A bench pump's head stands ahead of the motor's steel bracket, and this part carries it there. Coordinates in mm: x across and y up from the shaft, z forward from the bracket.

- Bracket: M3 threads at x ±43, y −14 and 20; 4.1 holes at x ±43, y 3.
- Motor screw heads, 7 wide and 4 high, stand on the bracket at x ±23.6, y ±23.6.
- Head, removable, seated at z 32.6: M4 screws at x ±31.7, y −12.7; its pegs, 4.3 across and 4 long, at x ±18.4, y 0.
- Two more M4 threads at x ±31.7, y 30.
- A 16 mm coupling turns on the axis and takes 0.25 of misalignment.
- Case window at z 24.5 to 27.5: 79.8 wide, y −23.1 to 29.8, plus 8.2 radii round the upper threads.
- A hand pushes down with 40 N, up to 91 ahead of the bracket.
- Water and ethanol may drip on it. We need 2,000 a year.

This is a hollow box on two side feet, moulded in ABS. The walls are 3 mm, and 1.5 mm in the roof. It is open at the back, so one core forms the hollow.

The lower motor screws lie across the box's floor, the upper ones 0.4 mm under its roof. Floor and roof are therefore cut away over the first 6 mm, which clears the 4 mm heads.

The push pulls on the two upper foot screws, 40.5 mm above the feet's lower edge: 40 × 91 / 40.5 / 2 = 45 N each. At the foot's root, 4.7 mm from the screw, that gives 45 × 4.7 / (12 × 3² / 6) = 12 MPa, which ABS bears.

Two 4 mm pegs locate the part on the bracket, and two 4.4 mm holes locate the head. Each fit allows 0.05 mm off centre, together 0.1 of the 0.25 mm allowed. A 20 mm hole leaves 2 mm round the coupling.

The head must come off and go back on, so its screws run in brass inserts. Boss and front wall together give these 8.6 mm of depth.

The part in CadQuery (millimetres):

```python
"""Head support."""

from math import radians, tan
import cadquery as cq

FINE_DRAFT = 0.6
WALL = 3
SHEET = 2
BRACKET_Y = 69
BRACKET_X = 48
COUPLING_D = 16
PLATE_T, GAP = 10, 16.4
HEAD_L = 2 * PLATE_T + GAP
MOUNTS = [(-31.7, -12.7), (31.7, -12.7)]
INSERT = (5.6, 8)  # M4 insert: diameter at the root of its knurl, length
DOWELS, DOWEL_D, PEG_L = [(-18.4, 0), (18.4, 0)], 4.4, 4  # holes for the head's pegs: places, diameter; length of the pegs
SUPPORT_X, SUPPORT_FOOT, SUPPORT_L, LOBES = 38.3, -21.5, 27, [(-31.7, 30), (31.7, 30)]
SUPPORT_SCREWS = [(x, y) for y in (-14, 20) for x in (-43, 43)]
SUPPORT_PEGS, SUPPORT_PEG_D = [(-43, 3), (43, 3)], 4


def outline(x, y0, y1):
    """A rectangle from -x to x and from y0 to y1."""
    return cq.Sketch().polygon([(-x, y0), (x, y0), (x, y1), (-x, y1), (-x, y0)])


def drafted(shape, height):
    """A flat shape, extruded from z = 0 and narrowing on the way."""
    return cq.Workplane("XY").placeSketch(shape).extrude(height, taper=FINE_DRAFT)


def cones(points, z, bottom, top, height):
    """Upright cones standing at z, from their bottom and top radii."""
    cone = cq.Solid.makeCone(bottom, top, height)
    return (
        cq.Workplane("XY", origin=(0, 0, z))
        .pushPoints(points)
        .eachpoint(lambda loc: cone.moved(loc))
    )


def support_body(height, grow=0):
    """The drafted block of the support with its two lobes."""
    block = outline(SUPPORT_X + grow, SUPPORT_FOOT - grow, LOBES[0][1] - 1 + grow / 2)
    radius = SUPPORT_X - LOBES[1][0] + grow
    lobes = cones(LOBES, 0, radius, radius - height * tan(radians(FINE_DRAFT)), height)
    return drafted(block.vertices("<Y").fillet(2), height).union(lobes)


def support_room():
    """The hollow of the support, with a way out at the top and the bottom for the motor's screws."""
    return support_body(SUPPORT_L - WALL, -WALL).union(drafted(outline(LOBES[1][0], -40, 50), 6))


reach = BRACKET_Y - HEAD_L
boss_l = reach - SUPPORT_L
insert_l = boss_l + WALL
mouth = INSERT[0] / 2 + 0.04

flange = drafted(outline(BRACKET_X, SUPPORT_FOOT + 1, 26).vertices().fillet(3), WALL)

support = (
    support_body(SUPPORT_L)
    .union(flange)
    .cut(support_room())
    .union(cones(MOUNTS + LOBES, SUPPORT_L, 5.6, 5.5, boss_l))
    .union(cones(DOWELS, SUPPORT_L, 4.3, 4.2, boss_l))
    .union(cones(SUPPORT_PEGS, -SHEET, SUPPORT_PEG_D / 2 - 0.05, SUPPORT_PEG_D / 2, SHEET))
)

# the coupling, the heat-set inserts and the dowels
support = (
    support
    .cut(
        cq.Workplane("XY", origin=(0, 0, SUPPORT_L - WALL))
        .circle(COUPLING_D / 2 + 2)
        .extrude(insert_l)
    )
    .cut(
        cones(
            MOUNTS + LOBES,
            SUPPORT_L - WALL,
            mouth - insert_l * tan(radians(FINE_DRAFT)),
            mouth,
            insert_l,
        )
    )
    .cut(cones(DOWELS, reach - PEG_L - 1.5, DOWEL_D / 2 - 0.05, DOWEL_D / 2, PEG_L + 1.5))
)

support = support.cut(
    cq.Workplane("XY").pushPoints(SUPPORT_SCREWS).circle(1.7).extrude(WALL)
)

result = support
```
